- This part screens radio noise at the mouth of a server's drive bay, yet lets 0.55 l/s of cooling air through. No hole over 5 mm.
- Datum (mm): x forward from the drive's connector end, y right from the tray's middle, z up from its underside.
- It bears on the back of a plastic bezel at x = 151. The bezel is open from y = -41 to 42.6 and z = 2.8 to 25.1, apart from three posts.
- The bezel's roof is at z = 26.7, with beds 10.3 long, 5.5 wide and 0.55 deep at y = 0, ±18.4 and ±36.8. Chassis or next tray lies 0.2 above and must be touched there.
- The bezel's sill has its underside at z = 0.15, with a groove from x = 160.05 to 161.25, 0.9 deep and 88.4 long.
- Earthed springs press on its back.
- Sides of the tray's room: y = ±51.1. A claw swings through y over 44.5, z 9.4 to 19.5.
- Yearly need: 100,000.

Contact with the tray above needs springs, so the wall is hard 301 stainless, 0.15 mm thick, and carries its own fingers. It comes from a progressive die with all bends across the grain, at radii of at least four thicknesses.

The mesh has 83 holes of 4.5 mm at 5 mm pitch, staggered. The webs are 0.5 mm, so neighbouring holes are pierced at different stations.

Five fingers 5 mm wide fold forward over the roof and stand 0.7 mm proud. With 0.2 of room above they are pressed 0.5, and their tips sink 0.46 below the roof, 0.09 short of the beds' floors. That is why the downturned tip is only 0.6 mm long: at 1 mm it would sink 0.7, strike the floor and make the finger much stiffer. Unpressed, the short tip stands 0.13 clear of the roof, where a sleeve can catch it. Its upper edge is then 0.06 above the underside of the next tray, whose rear bend, 0.75 in outside radius, pushes it down as that tray slides in. The fingers must not be pressed quite flat.

At the bottom a foot runs 8.5 mm forward under the sill, and its upturned edge snaps into the groove. This holds the wall without a screw and gives the fingers of the tray below a metal face.

The claw costs a notch of 6 × 10.1 mm in the right end, which is larger than the 5 mm allowed.

CAD program (CadQuery, mm):

```python
"""Vent wall."""

from math import cos, radians, sin, tan
import cadquery as cq

HEIGHT = 26.7
DRAFT = 0.75
DRIVE_L = 147
ROOM_W = 101.6 + 0.6
SHIELD_T = 0.15
RAIL_Y, RAIL_T = ROOM_W / 2 + SHIELD_T, 2.7
SIDE_Y = RAIL_Y + RAIL_T
BEZEL_X = 151
AIR_Y = (-41, 42.6)
SHIELD_R = 4 * SHIELD_T
FOLD = SHIELD_R + SHIELD_T
LIPS_W = 88
FINGERS_Y = [18.4 * i for i in range(-2, 3)]
WALL_X, WALL_W = BEZEL_X - 0.05 - SHIELD_T, 101  # its back and its width
WALL_Z = (FOLD + SHIELD_T, HEIGHT - FOLD - SHIELD_T)
FINGER_W, FINGER_TIP_R, FINGER_RUN = 5, 0.6, [SHIELD_T, (-84, SHIELD_R), 6.6, (-36, 0.8), 0.6]  # short tips clear the floors of the bezel's beds
FOOT_L = 8.5
FOOT_RUN = [SHIELD_T, (90, SHIELD_R), FOOT_L, (90, SHIELD_R), SHIELD_T]
MESH_D, MESH_PITCH, MESH_AT, MESH_ROWS, MESH_COLUMNS = 4.5, 5, (sum(AIR_Y) / 2, 5.1), 5, 17
MESH = [(MESH_AT[0] + (c - (MESH_COLUMNS - 1 - r % 2) / 2) * MESH_PITCH, MESH_AT[1] + r * MESH_PITCH * sin(radians(60)))
        for r in range(MESH_ROWS) for c in range(MESH_COLUMNS - r % 2)]
PIVOT = (158, 46.8)
CLAW_Z = (9.7, 19.2)
CLAW_WAY_X, CLAW_WAY_Y, CLAW_WAY_Z = DRIVE_L + 1, 44.5, (CLAW_Z[0] - 0.3, CLAW_Z[1] + 0.3)  # the opening that it swings back into
SLOPE = tan(radians(DRAFT))


def polar(r, angle):
    return cq.Vector(r * cos(radians(angle)), r * sin(radians(angle)))


def run_line(start, heading, run, t=SHIELD_T):
    """The middle line of a strip t thick that follows a run: place and heading at its start and at the middle and end of each step."""
    at = cq.Vector(*start)
    line = [(at, heading)]
    for step in run:
        for _ in range(2):
            if isinstance(step, tuple):
                turn, r = step[0] / 2, step[1] + t / 2
                at = at + polar(2 * r * sin(radians(abs(turn) / 2)), heading + turn / 2)
                heading += turn
            else:
                at = at + polar(step / 2, heading)
            line.append((at, heading))
    return line


def strip(start, heading, run, t=SHIELD_T):
    """The section of that strip."""
    line = run_line(start, heading, run, t)
    left = [at + polar(t / 2, way + 90) for at, way in line]
    right = [at + polar(t / 2, way - 90) for at, way in line]
    section = cq.Workplane("XZ").moveTo(right[0].x, right[0].y)
    for side, steps in ((left, run), (right[::-1], run[::-1])):
        section = section.lineTo(side[0].x, side[0].y)
        for step, middle, end in zip(steps, side[1::2], side[2::2]):
            if isinstance(step, tuple):
                section = section.threePointArc((middle.x, middle.y), (end.x, end.y))
            else:
                section = section.lineTo(end.x, end.y)
    return section.close()


def finger():
    """A spring finger at y = 0; the corners of its tip take up the whole last step of its run."""
    start, run = (mid, WALL_Z[1]), FINGER_RUN[:-1]
    at, way = run_line(start, 90, run)[-1]
    along, up = polar(1, way), polar(1, way + 90)
    flat = FINGER_W / 2 - FINGER_TIP_R
    bend = FINGER_TIP_R * sin(radians(45))
    tip = (
        cq.Workplane(cq.Plane(origin=(at.x, 0, at.y), xDir=(along.x, 0, along.y), normal=(up.x, 0, up.y)))
        .moveTo(0, -FINGER_W / 2)
        .threePointArc((bend, -flat - bend), (FINGER_TIP_R, -flat))
        .lineTo(FINGER_TIP_R, flat)
        .threePointArc((bend, flat + bend), (0, FINGER_W / 2))
        .close()
        .extrude(SHIELD_T / 2, both=True)
    )
    return strip(start, 90, run).extrude(FINGER_W / 2, both=True).union(tip)


def claw_way():
    """The open lever's claw lies back in this opening, short of a 3.5-inch drive."""
    back, front, out = CLAW_WAY_X, PIVOT[0], SIDE_Y + 1
    z0, z1 = CLAW_WAY_Z
    lean_back, lean_front = (back - WALL_X) * SLOPE, (front - WALL_X) * SLOPE
    return (
        cq.Workplane("XZ", origin=(0, out, 0))
        .polyline([(back, z0 - lean_back), (front, z0 - lean_front), (front, z1 + lean_front), (back, z1 + lean_back)])
        .close()
        .extrude(out - CLAW_WAY_Y)
    )


mid = WALL_X + SHIELD_T / 2
wall = (
    cq.Workplane("YZ", origin=(WALL_X, 0, 0))
    .moveTo(0, sum(WALL_Z) / 2)
    .rect(WALL_W, WALL_Z[1] - WALL_Z[0])
    .pushPoints(MESH)
    .circle(MESH_D / 2)
    .extrude(SHIELD_T)
)
for y in FINGERS_Y:
    wall = wall.union(finger().translate((0, y, 0)))
foot = strip((mid, WALL_Z[0]), -90, FOOT_RUN).extrude(LIPS_W / 2, both=True)
wall = wall.union(foot).cut(claw_way())

result = wall
```
